This part holds a flooded outrunner motor in the middle of a thruster's duct. Datum: on the shaft's axis, x aft, with x 0 two millimetres ahead of the stator and rotor.

- Bearing tube: 11.95 outside, bonded in, with a flange 14 × 1 at x -14 to -13. A 12 mm thrust washer turns just ahead of it.
- Stator: 27 diameter, bore 12, seated at x 2, with a 4.5 mm hole 4 deep at radius 9.5 to key it.
- Rotor: 34 diameter, turning from x 2.
- Duct: four pockets at 90°, 8.4 wide, out to radius 44, open forward and closed at x 3, with radial 2.9 mm tapping screws at x -1.5.
- Nose cone: 40 diameter, bore 20.4, meets it at x -14 with two 2.9 mm screws at y ±14.5.
- A 6 mm motor lead leaves forward.
- 49 N thrust, 0.8 N m peak torque, under water.
- Quantity: 200 a year.

Four arms, an angled lead passage and a keyed seat would take several set-ups to mill, so the base is printed in PA12. Only two holes are finished afterwards: the 12 mm bore, because it centres the motor, and the peg's, because a steel pin must enter it. The bore leaves the tube 0.05 mm for adhesive, and the peg's 4.1 mm hole leaves 0.1 mm.

The hub is 40 mm across and 14 mm long, flush with the nose cone. A ring carries the stator at x 2, and the hub's face stays at x 0, so the rotor's rim runs 2 mm clear. A 4 mm peg is there to take the torque if the bond fails: 0.8 N m at 9.5 mm is 84 N, or 6.7 MPa in shear. But the peg stands 2 mm free before it enters the stator, and 84 N at 3.5 mm, the middle of its grip, bends it to 47 MPa, about all that printed PA12 bears. A printed peg would have no margin, so this one is a 4 × 14 stainless dowel pin, which bears 200 MPa or more. It is glued 9 mm deep into the hub, and presses the plastic at the hole's mouth with 84 / (4 × 9) = 2.3 MPa from the push and 84 × 8 / (4 × 9² / 6) = 12.4 MPa from the tilt: 15 MPa, a third of what PA12 bears. Its hole cuts 0.55 mm into the stator's ring, so that the pin can enter.

The arms are thin and rounded, 4.5 mm at the root, to disturb the inflow little. Their ends are 8 mm wide and 9.3 mm deep for the screws. They stop at radius 43.8: at 44, where the pockets end, two printed parts would have no play across 88 mm and might jam. Now they have 0.4 mm, as much as across each end's width. A 20 mm spigot centres the nose cone, and its recess clears the turning washer. The lead leaves through a 6.6 mm hole slanting forward between two arms.

The model, in CadQuery:

```python
"""Motor base."""

import math
import cadquery as cq

PILOT_29 = 2.3
HUB_D, HUB_L, SPIGOT_D, SPIGOT_L = 40, 14, 20, 3
TUBE_SEAT = 12
TUBE_FLANGE_D = 14
TUBE_FLANGE_T = 1
ARM_PAD_W = 8
ARM_PAD_FROM = 34.5
ARM_PAD_TO = 43.8  # 0.2 short of the pocket's end
ARM_PAD_AFT = 3
ARM_SCREW_X = -1.5
NOSE_SCREW_R = 14.5
STATOR_FROM = 2
PEG_HOLE = 4.1  # drilled after printing, for a 4 x 14 stainless dowel pin, glued in
PEG_DEEP = 9
PEG_R = 9.5
LEAD_HOLE = 6.6
LEAD_ANGLE = 55
SIDES = (-1, 1)  # port, starboard


def sin(a):
    return math.sin(math.radians(a))


def cos(a):
    return math.cos(math.radians(a))


ARMS = (0, 90, 180, 270)
NOSE_SCREWS = [(s * NOSE_SCREW_R, 0) for s in SIDES]
LEAD_WAY = (-cos(LEAD_ANGLE), sin(LEAD_ANGLE) * cos(45), sin(LEAD_ANGLE) * sin(45))
LEAD_START = (0.5, PEG_R * cos(45), PEG_R * sin(45))

arm_from = HUB_D / 2 - 2
arm = (
    cq.Workplane("XY", origin=(0, 0, arm_from))
    .moveTo(-HUB_L / 2, 0)
    .slot2D(HUB_L - 1, 4.5)
    .workplane(offset=ARM_PAD_FROM + 1 - arm_from)
    .moveTo(ARM_SCREW_X, 0)
    .slot2D(8, 4)
    .loft()
)
pad = cq.Workplane("XY", origin=(ARM_SCREW_X, 0, ARM_PAD_FROM)).box(
    2 * (ARM_PAD_AFT - ARM_SCREW_X), ARM_PAD_W, ARM_PAD_TO - ARM_PAD_FROM, centered=(True, True, False)
)
arm_screw = cq.Workplane("XY", origin=(ARM_SCREW_X, 0, ARM_PAD_TO)).circle(PILOT_29 / 2).extrude(-8.5)
arm = arm.union(pad).cut(arm_screw)

front, floor, recess = -HUB_L - SPIGOT_L, TUBE_FLANGE_T - HUB_L, TUBE_FLANGE_D / 2 + 0.4
base = (
    cq.Workplane("XY")
    .polyline([
        (floor, TUBE_SEAT / 2), (STATOR_FROM, TUBE_SEAT / 2), (STATOR_FROM, TUBE_SEAT / 2 + 2), (0, TUBE_SEAT / 2 + 2),
        (0, HUB_D / 2), (-HUB_L, HUB_D / 2), (-HUB_L, SPIGOT_D / 2), (front + 0.5, SPIGOT_D / 2),
        (front, SPIGOT_D / 2 - 0.5), (front, recess), (floor, recess),
    ])
    .close()
    .revolve(360, (0, 0, 0), (1, 0, 0))
)
for a in ARMS:
    base = base.union(arm.rotate((0, 0, 0), (1, 0, 0), a))

# its peg keys the stator; cuts into the ring too
peg = (
    cq.Workplane("YZ", origin=(-PEG_DEEP, 0, 0))
    .pushPoints([(-PEG_R, 0)])
    .circle(PEG_HOLE / 2)
    .extrude(PEG_DEEP + STATOR_FROM)
)
nose_screws = (
    cq.Workplane("YZ", origin=(-HUB_L, 0, 0))
    .pushPoints(NOSE_SCREWS)
    .circle(PILOT_29 / 2)
    .extrude(11)
)
lead = cq.Workplane(cq.Plane(origin=LEAD_START, normal=LEAD_WAY)).circle(LEAD_HOLE / 2).extrude(25)

result = base.cut(peg).cut(nose_screws).cut(lead)
```
